- Purpose: stiffen the free lower edge of a clear hood pane and back up its two magnetic catches.
- Datum: the middle of the pane's lower edge, on its inner face.
- Pane: acrylic, 4 mm thick, 622 mm wide, with lower corners of 4 mm radius. It has 4 mm holes 290 mm left and right and 6 mm up, for M3 screws that also hold a pull knob in front.
- Catches: magnets 307 mm left and right pull with 13 N each. Their faces stand 7.5 mm behind the pane. A steel plate 1.5 mm thick lies on each magnet when the hood is shut, and the M3 screw holds it.
- Side walls: 313 mm from the middle.
- The edge is in full view; solvent vapour, wiping.
- Yearly need: 100.

The magnets stand 7.5 mm behind the pane and the steel plates take 1.5 mm, so the lip is 6 mm thick and fills the rest. It is 12 mm high, which puts the screws on its centre line.

In that band the pane alone has a stiffness in proportion to 4³ = 64. The lip adds 6³ = 216, so the edge is 4.4 times as stiff without being bonded. Each magnet pulls 17 mm outside its screw: 13 × 17 / 45 mm³ = 5 MPa at the screw hole, which is little for acrylic.

Acrylic also expands with the pane. Aluminium would differ by about half a millimetre over 580 mm and 20 K. The 4.5 mm holes leave the M3 screws room for drilling errors. Length and corner radii repeat the pane's, so the two edges read as one. The strip is laser-cut from clear sheet. The cut leaves stress in the edges, and solvent vapour or wiping would craze them, so the strip is then annealed: at least two hours at 80 °C, and slow cooling in the oven.

CAD program (build123d, mm):

```python
"""Hood lip. Stiffens the pane's lower edge.

Drawn lying down: x runs along the edge, y points up the pane and z toward it.
The origin is the middle of the rear face, 6 above the pane's lower edge and 6 behind its inner face.
"""

from build123d import *

HALF = 480
CHEEK = 22
LEFT = CHEEK - HALF
BULKHEAD = 168
BAY = (LEFT + BULKHEAD) / 2
HOOD_HALF = 311
LIP = (12, 6)
LIP_X = (BAY - 290, BAY + 290)
HOOD_CORNER = 4
Z = Vector(0, 0, 1)
CUT = Mode.SUBTRACT
BASED = (Align.CENTER, Align.CENTER, Align.MIN)


def facing(at, way):
    """The place of a part whose own z looks that way."""
    return Plane(Vector(at), z_dir=way).location


def level(z):
    return Plane.XY.offset(z)


def pins(points, way, d, length, mode=Mode.ADD):
    with Locations(*[facing(p, way) for p in points]):
        Cylinder(d / 2, length, align=BASED, mode=mode)


def drill(points, way, d, depth):
    pins(points, way, d, depth, CUT)


def pad(plane, points, size, r, amount, mode=Mode.ADD):
    """Extruded rectangles with round corners; r = half the width gives slots."""
    with BuildSketch(plane) as sketch:
        with Locations(*points):
            if 2 * r >= min(size[:2]):
                SlotOverall(max(size[:2]), min(size[:2]), rotation=90 * (size[1] > size[0]))
            elif r:
                RectangleRounded(size[0], size[1], r)
            else:
                Rectangle(size[0], size[1])
    extrude(sketch.sketch, amount=amount, dir=plane.z_dir, mode=mode)


with BuildPart() as lip:
    pad(level(0), [(0, 0)], (2 * HOOD_HALF, LIP[0]), HOOD_CORNER, LIP[1])
    drill([(x - BAY, 0, 0) for x in LIP_X], Z, 4.5, LIP[1])

result = lip.part
```
